Foam blocks stand on shelves outside the legs of a seabed lander, and a short arm joins each shelf to each of the two legs beside it. The arm's top is level with the shelf's, so a foam block lies flat on it too and covers its middle. Leg and shelf are welded aluminium tubes, 50 mm square; the face of the leg and the facing side of the shelf are 105 mm apart and parallel. Counted from the leg's face, the shelf's load acts at 130 mm: 1.3 kN downward when the ship heaves at 2 g, and less than that upward in the sea. The arm is welded at both ends, without later heat treatment, and must not trap air on its way down to 4,850 m. The shop needs 16 a year.

At the leg the arm bends under 1,300 x 130 = 169,000 N mm. A 50 mm square tube with a 4 mm wall has a section modulus of 10,460 mm³, so the stress is 16 MPa, far below the 115 or so that 6061 keeps beside a weld. A smaller tube would carry it. The 50 mm section is kept because it meets leg and shelf edge to edge, with a seam on all four sides, and stops the shelf from rolling.

It is a straight cut, 105 mm long with square ends. Both ends are closed by the welds, so the sea has to pass through 8 mm holes at the middle: one in the bottom, and one in each side wall with its centre 9 mm below the arm's top. A hole in the top would lie under the foam block, and the tube could stay full of air, 0.19 litres. The side holes' upper edges are 1 mm below the tube's roof, so about 4.4 ml stays there, and it is open to the sea and can't crush the tube. Both side walls are drilled, in one pass, because on half of the arms another foam block stands only 3 mm from one side; the arm can then be welded in with either end to the leg, but always with the single hole down: upside down, it would trap air. At this length the piece fits the tumbling drum, which clears the burrs from saw and drill before welding.

The model, in build123d:

```python
"""Outrigger."""

import math
from collections import namedtuple
from build123d import *

Bar = namedtuple("Bar", "w h wall length mitres holes", defaults=((0, 0), ()))  # a sawn tube along x; round if h is None, solid if wall is w / 2
Bore = namedtuple("Bore", "at way d depth thread sink reamed", defaults=(0, 0, False))  # tapped for the length `thread`, countersunk to `sink`
X = Vector(1, 0, 0)
Y = Vector(0, 1, 0)
Z = Vector(0, 0, 1)


def sin(angle):
    return math.sin(math.radians(angle))


def cos(angle):
    return math.cos(math.radians(angle))


def tan(angle):
    return math.tan(math.radians(angle))


def polar(radius, angle, z=0):
    return Vector(radius * cos(angle), radius * sin(angle), z)


def facing(point, way):
    """A place whose z axis points along way."""
    return Location(Plane(point, z_dir=way))


def across(xs, d, size, way=Z):
    """Holes through both walls of a tube."""
    return [Bore(X * x + way * size / 2, -way, d, size + 2) for x in xs]


PORT = 11.11
TAP_DRILL = {2: 1.6, 3: 2.5, 4: 3.3, 5: 4.2, 6: 5, 8: 6.8, 10: 8.5, 12: 10.2, 20: 17.5, PORT: 9.9}
BAR_CORNER = 3  # the largest corner radius of square tube and bar
FLOOD = 8  # every closed tube floods and drains through holes of 4 to 8 mm
LOW_WALL_X = 640
TUBE = 50
TUBE_WALL = 4
LEG_X = 485


def frame_tube(length, holes=None):
    return Bar(TUBE, TUBE, TUBE_WALL, length, holes=holes or across([length / 2], FLOOD, TUBE))


OUTRIGGER_L = LOW_WALL_X - LEG_X - TUBE
VENT_DROP = 9  # from the top, which a foam block covers, to the middle of the side holes
OUTRIGGER = frame_tube(OUTRIGGER_L, [Bore((OUTRIGGER_L / 2, 0, -TUBE / 2), Z, FLOOD, TUBE_WALL + 1),
                                     Bore((OUTRIGGER_L / 2, TUBE / 2, TUBE / 2 - VENT_DROP), -Y, FLOOD, TUBE + 2)])


def spin(profile, mode=Mode.ADD):
    """Revolves an outline of (radius, z) about z."""
    with BuildSketch(Plane.XZ) as section:
        Polygon(*profile, align=None)
    revolve(section.sketch, Axis.Z, mode=mode)


def drill(holes):
    """Drills, reams, taps and countersinks."""
    tools = []
    for hole in holes:
        r, core = hole.d / 2, (TAP_DRILL[hole.d] if hole.thread else hole.d) / 2
        mouth = [(hole.sink / 2, 0), (r, hole.sink / 2 - r)] if hole.sink else [(r, 0)]
        thread = [(r, hole.thread), (core, hole.thread)] if hole.thread else []
        with BuildPart(mode=Mode.PRIVATE) as tool:
            spin([(0, -0.5), (mouth[0][0], -0.5), *mouth, *thread, (core, hole.depth), (0, hole.depth + core / tan(59))])
        tools.append(facing(hole.at, hole.way) * tool.part)
    if tools:
        add(tools, mode=Mode.SUBTRACT)


bar = OUTRIGGER

with BuildPart() as part:
    with BuildSketch(Plane.YZ.offset(-bar.w)):
        if bar.h:
            RectangleRounded(bar.w, bar.h, min(bar.wall / 2, BAR_CORNER))
            if bar.wall < bar.w / 2:
                Rectangle(bar.w - 2 * bar.wall, bar.h - 2 * bar.wall, mode=Mode.SUBTRACT)
        else:
            Circle(bar.w / 2)
            if bar.wall < bar.w / 2:
                Circle(bar.w / 2 - bar.wall, mode=Mode.SUBTRACT)
    extrude(amount=bar.length + 2 * bar.w)
    split(bisect_by=Plane((0, 0, 0), z_dir=polar(1, -bar.mitres[0])), keep=Keep.TOP)
    split(bisect_by=Plane((bar.length, 0, 0), z_dir=polar(1, -bar.mitres[1])), keep=Keep.BOTTOM)
    drill(bar.holes)

result = part.part
```
